This part closes the mouth of a belt-loop hook on a wallet chain and is worked by a thumb. Quantity: 150 a year.

Take the 2 mm pivot pin as origin, x towards the thumb, y up. The gate sits in a slot 6.8 mm wide whose floor passes 6.2 mm from the pin, sloping up 35 degrees. The hook's tip ends at (-4.9, 15.9), cut at 35 degrees. On the thumb side a slot 3.5 mm wide has its roof from (3.8, 4.5) to (17.4, 11.9), and its floor from (2.8, -4.1) to (16.6, -5.2). These are the stops, 40 degrees apart, opening clockwise.

A thumb knob with a hole 3 mm wide and 3.6 mm deep mounts at (18.2, 10.3), pointing outward and 5 degrees up. The thumb may push 50 N, 4 mm out from there.

Hide the return spring inside: coil 9.6 mm outside, 7.4 inside, 5.1 long, wire 1.1. One 6 mm leg rests on the sloping floor; the other, 4 mm long, turns with the gate.

Finger, spring housing and lever are one lost-wax casting in phosphor bronze, with the pivot reamed to 2.15 mm.

The middle is a drum, 12 mm across and 6.5 mm thick, with 0.15 mm play on each side. From the back it has a 9.9 mm pocket round a 6.8 mm arbor, which leaves a 1.2 mm web in front to hide the coil. A groove holds the moving leg, with a lug round it for metal. A window lets the fixed leg stay on the floor while the drum turns 40 degrees.

The finger is 3.6 mm thick, and its slanted end stops 0.1 mm short of the hook. The lever is 3.2 mm thick. Its straight back and belly lie along the slot's roof and floor, so the stops are long faces.

A 2.85 mm peg, 3.3 mm long, takes the knob. At 50 N × 4 mm / 2.27 mm³ it sees 88 MPa, below the 130 MPa where cast bronze may yield.

The part in CadQuery (millimetres):

```python
"""Gate. The pivot pin, the brief's origin, is here at GATE_AT: x = -3.8, y = 8.3."""

from math import cos, radians, sin
import cadquery as cq

PIN_BORE = 2.15
DRUM_D = 12
DRUM_T = 6.5
WEB = 1.2
POCKET_D, ARBOR_D, LUG_D = 9.9, 6.8, 3.6
WIRE = 1.1
COIL_D = 8.5
FIXED_LEG = -15
MOVING_LEG = -50
MOVING_L = 4
SLOT_R = 0.5
GATE_AT, GATE_TRAVEL, GATE_SLANT = (-3.8, 8.3), 40, 35
MOUTH, MOUTH_GAP = (-8.7, 24.2), 0.1
FINGER_T, LEVER_T = 3.6, 3.2
LEVER_BACK, LEVER_BELLY = ((0, 12.8), (13.6, 20.2)), ((1, 7), (12.3, 15))  # inside the body
CROWN_AT, CROWN_TILT = (14.4, 18.6), 5
PEG_D = 2.85
PEG_L = 3.3


def polar(radius, angle):
    return cq.Vector(radius * cos(radians(angle)), radius * sin(radians(angle)))


def drum():
    """With a lug of its full thickness round the spring's moving leg."""
    floor = cq.Workplane("XY", origin=(0, 0, -DRUM_T / 2))
    body = floor.circle(DRUM_D / 2).extrude(DRUM_T).faces("|Z").edges().chamfer(SLOT_R / 2)
    lug = (
        floor.transformed(rotate=(0, 0, MOVING_LEG + 180))
        .moveTo(0.2 - MOVING_L, -COIL_D / 2)
        .circle(LUG_D / 2)
        .extrude(DRUM_T)
        .faces("|Z")
        .edges()
        .chamfer(SLOT_R / 2)
    )
    return body.union(lug)


def spring_room(travel):
    """Open to the back of the drum: the coil's pocket, the moving leg's groove, the fixed leg's window."""
    floor = cq.Workplane("XY", origin=(0, 0, -DRUM_T / 2))
    pocket = floor.circle(POCKET_D / 2).extrude(DRUM_T - WEB)
    groove = (
        floor.transformed(rotate=(0, 0, MOVING_LEG))
        .moveTo(0, (COIL_D - WIRE) / 2 - 0.3)
        .rect(MOVING_L + 0.3, WIRE + 0.3, centered=False)
        .extrude(DRUM_T - WEB)
    )
    window = (
        floor.polyline([(0, 0)] + [polar(DRUM_D, FIXED_LEG + angle) for angle in (-85, -35, travel - 25)])
        .close()
        .extrude(WIRE + 0.35)
    )
    arbor = floor.circle(ARBOR_D / 2).extrude(DRUM_T)
    return pocket.union(groove).union(window).cut(arbor)


GATE_FRAME = cq.Location((*GATE_AT, 0), (0, 0, 1), GATE_SLANT)
drilled = True

tip = cq.Vector(*MOUTH) + polar(MOUTH_GAP, GATE_SLANT - 90)
back = tip - polar(2.5, GATE_SLANT)
finger = (
    cq.Workplane("XY", origin=(0, 0, -FINGER_T / 2))
    .moveTo(-3, 11)
    .lineTo(-9, 8)
    .lineTo(back.x, 12)
    .lineTo(back.x, back.y)
    .lineTo(tip.x, tip.y)
    .lineTo(tip.x, 20)
    .tangentArcPoint((-7.3, 15.4), relative=False)
    .lineTo(-3, 13.8)
    .close()
    .extrude(FINGER_T)
    .faces("|Z")
    .edges()
    .chamfer(0.4)
)

end = cq.Vector(*CROWN_AT)
top, low = end + polar(1.6, CROWN_TILT + 90), end + polar(1.8, CROWN_TILT - 90)
lever = (
    cq.Workplane("XY", origin=(0, 0, -LEVER_T / 2))
    .polyline([*LEVER_BELLY, low, top, *LEVER_BACK[::-1]])
    .close()
    .extrude(LEVER_T)
    .faces("|Z")
    .edges()
    .chamfer(SLOT_R / 2)
)
peg = (
    cq.Workplane(cq.Plane(origin=end, xDir=(0, 0, -1), normal=polar(1, CROWN_TILT)))
    .circle(PEG_D / 2)
    .extrude(PEG_L)
)

gate = (
    finger.union(lever)
    .union(peg)
    .union(drum().val().moved(GATE_FRAME))
    .cut(spring_room(GATE_TRAVEL).val().moved(GATE_FRAME))
)
if drilled:
    gate = gate.cut(
        cq.Workplane("XY", origin=(*GATE_AT, -DRUM_T)).circle(PIN_BORE / 2).extrude(2 * DRUM_T)
    )

result = gate
```
